Needed: the small gear that lets a servo turn a valve gripper at a third of the servo's speed. One a year.

- Mating gear: 36 helical teeth, right hand, 22°, normal module 1.25, 25° pressure angle, profile shift −0.3, 7 mm wide. Its teeth are 0.2 mm thinner than nominal, which gives the pair all its backlash. The axes are 32.36 mm apart.
- The servo points down from above. Its 25-tooth spline, 5.9 mm across, fills the top 3.4 mm of the gears' width and has an M3 thread in its end. Its collar stops 0.4 mm above the gears.
- Arms that turn with the large gear pass 2.5 mm below the gears' lower face. From 44.5 mm outward, measured from the large gear's axis, lugs on them rise to 0.6 mm below that face.
- Torque at the servo: 0.33 N m in work, 1 N m if it stalls.
- It runs open, in a dry room.

A third of the speed means 12 teeth, left hand to suit the mate. A profile shift of +0.3 balances the mate's −0.3, so the centre distance holds, and it thickens the small gear's roots, which are the weaker ones.

At 8.1 mm pitch radius, 0.33 N m is 41 N on the teeth. Over 7 mm of width, with a form factor of 0.45, that is about 10 MPa, and about 30 MPa at a stall. PETG printed solid in 0.1 mm layers takes this.

The gear is 19.4 mm across, so it reaches 42.1 mm from the large gear's axis and ends 2.4 mm short of the lugs.

There is no room for a hub. The broached spline seat sinks 3.4 mm into the top face, with almost 4 mm of wall below the teeth. A 3.2 mm hole takes a low-headed M3 screw from below, which still clears the arms. The tooth tips are bevelled at both faces.

The part in CadQuery (millimetres):

```python
"""Drive pinion."""

import math
import cadquery as cq

M3_CLEAR = 3.2
LEAD_IN = 0.4
SPLINE_D = 5.9
SPLINE_L = 3.4
SPLINE_TEETH = 25
SPLINE_ROOT = 5.4
PRESSURE_ANGLE = 25
TURN_MODULE = 1.25
DRIVE_TEETH = 12
HELIX = 22
DRIVE_SHIFT = 0.3
HELIX_MODULE = TURN_MODULE / math.cos(math.radians(HELIX))
GEAR_W = 7
GEAR_EDGE = 0.5


def polar(radius, angle):
    return (radius * math.cos(math.radians(angle)), radius * math.sin(math.radians(angle)))


def gear_outline(teeth, module, helix=0, shift=0):
    """Involute teeth with round roots, cut square to the axis, with a tooth on +X."""
    lean, flank = math.cos(math.radians(helix)), math.tan(math.radians(PRESSURE_ANGLE))
    pressure = math.atan(flank / lean)
    pitch = module / lean * teeth / 2
    base, tip, root = pitch * math.cos(pressure), pitch + (1 + shift) * module, pitch - (1.25 - shift) * module
    foot = max(base, root + 0.4 * module)

    def involute(a):
        return math.tan(a) - a

    def half(r):
        return math.degrees(
            (math.pi / 2 + 2 * shift * flank) / teeth + involute(pressure) - involute(math.acos(min(base / r, 1)))
        )

    radii = [foot + (tip - foot) * k / 6 for k in range(7)]
    step = 360 / teeth
    gear = cq.Workplane("XY").moveTo(*polar(foot, -half(foot)))
    for k in range(teeth):
        at = step * k
        rise, fall = ([polar(r, at + side * half(r)) for r in radii] for side in (-1, 1))
        gear = (
            gear.spline(rise[1:], includeCurrent=True)
            .lineTo(*fall[-1])
            .spline(fall[-2::-1], includeCurrent=True)
            .threePointArc(polar(root, at + step / 2), polar(foot, at + step - half(foot)))
        )
    return gear.close()


def helical_teeth(teeth, hand, shift):
    pitch = HELIX_MODULE * teeth / 2
    twist = math.degrees(GEAR_W * math.tan(math.radians(HELIX)) / pitch)
    over, edge = pitch + (1 + shift) * TURN_MODULE + 0.1, GEAR_EDGE + 0.1
    blank = turned([(0, 0), (over - edge, 0), (over, edge), (over, GEAR_W - edge), (over - edge, GEAR_W), (0, GEAR_W)])
    return gear_outline(teeth, TURN_MODULE, HELIX, shift).twistExtrude(GEAR_W, hand * twist).intersect(blank)


def turned(profile):
    """A round piece from its half section (radius, height)."""
    return cq.Workplane("XZ").polyline(profile).close().revolve(360, (0, 0, 0), (0, 1, 0))


SPLINE = [polar((SPLINE_D, SPLINE_ROOT)[k % 2] / 2, 180 * k / SPLINE_TEETH) for k in range(2 * SPLINE_TEETH)]


def spline_seat(pinion, top):
    """In the top of a pinion: broached to the servo's spline, and held on it by the horn screw."""
    broach = cq.Workplane("XY", origin=(0, 0, top - SPLINE_L)).polyline(SPLINE).close().extrude(SPLINE_L)
    mouth = SPLINE_ROOT / 2 - 0.1
    lead_in = turned([(0, top - LEAD_IN), (mouth, top - LEAD_IN), (mouth + LEAD_IN, top), (0, top)])
    screw = cq.Workplane("XY").circle(M3_CLEAR / 2).extrude(top)
    return pinion.cut(broach).cut(lead_in).cut(screw)


result = spline_seat(helical_teeth(DRIVE_TEETH, -1, DRIVE_SHIFT), GEAR_W)
```
